Rain must not get under the lid of a robot's electronics box, and the lid comes off for service. Design the seal between them; one a robot, 40 a year.

From the middle of the box's top, the side flanges are flat from x 144 to 166.5, and the end ledges begin at y 395. The lid is 352 x 826. Rigid spacer rings, 10 across and 2 high, stand on every screw and set the gap.

The screws are at:
- x ±153, with y 0, ±81, ±111, ±184, ±240, ±296 and ±352
- y ±404, with x 0, ±68 and ±136

The screws are at most 81 mm apart along the sides, and the lid is thin sheet. The side screws' nuts are open to the box below; thread sealant on the screws shuts them.

Each side flange also has six holes, 11 across, at x ±156 and y ±166, ±201 and ±371. With the lid off, a driver reaches the drive modules' bolts through them.

A thin lid bows between its screws, so the seal must be soft and follow it. Closed-cell EPDM foam, 3 mm thick, is squeezed to the spacers' 2 mm, by a third, and takes up no water.

It is cut as one ring, 334 x 826 outside and 288 x 790 inside, so no corner has a joint to leak. The side strips are 23 wide: they start at the flange's edge and end where its bend begins. The end strips are 18 wide and end flush with the lid.

The 36 holes are 9.5 across. They grip the 10 mm spacers, which stay in place while the lid goes on. Each hole keeps at least 4.2 mm of foam to the edge. The foam is self-adhesive, so it doesn't shift when the lid is lifted. It is stuck to the lid, not to the box: it covers the flanges' driver holes, with 5 mm of flat flange outside them to seal on, and comes away with the lid to free them.

CAD program (OpenSCAD, mm):

```openscad
// Cover gasket.

$fn = 96;

SIDES = [-1, 1];
BOX_W = 356;
WALL_TOP = 34;
GASKET_FREE = 3;
GASKET_HOLE = 9.5;
TONGUE_BACK = 395;
COVER_L = 826;
FLANGE_X = 153;
LOAD_BAR_Y = 96;
COVER_SCREW_Y = concat([0], [for (end = SIDES, k = [0:3]) end * (184 + 56 * k)]);
COVER_SCREWS = [for (s = SIDES, y = COVER_SCREW_Y) [s * FLANGE_X, y]];
COVER_END_SCREWS = [for (s = SIDES, k = [-2:2]) [68 * k, s * 404]];
LOAD_BAR_SCREWS = four(FLANGE_X, 15);
FLANGE_NUTS = concat(
    COVER_SCREWS,
    [for (p = LOAD_BAR_SCREWS, s = SIDES) [p[0], p[1] + s * LOAD_BAR_Y]]
);

function four(x, y) = [for (b = [-1, 1], a = [-1, 1]) [a * x, b * y]];

module rounded(w, l, r) {
    offset(r = r)
        square([w - 2 * r, l - 2 * r], center = true);
}

module gasket() {
    linear_extrude(height = GASKET_FREE)
        difference() {
            rounded(BOX_W - 22, COVER_L, 3);
            rounded(BOX_W - 2 * WALL_TOP, 2 * TONGUE_BACK, 3);
            for (p = concat(FLANGE_NUTS, COVER_END_SCREWS))
                translate(p)
                    circle(d = GASKET_HOLE);
        }
}

gasket();
```
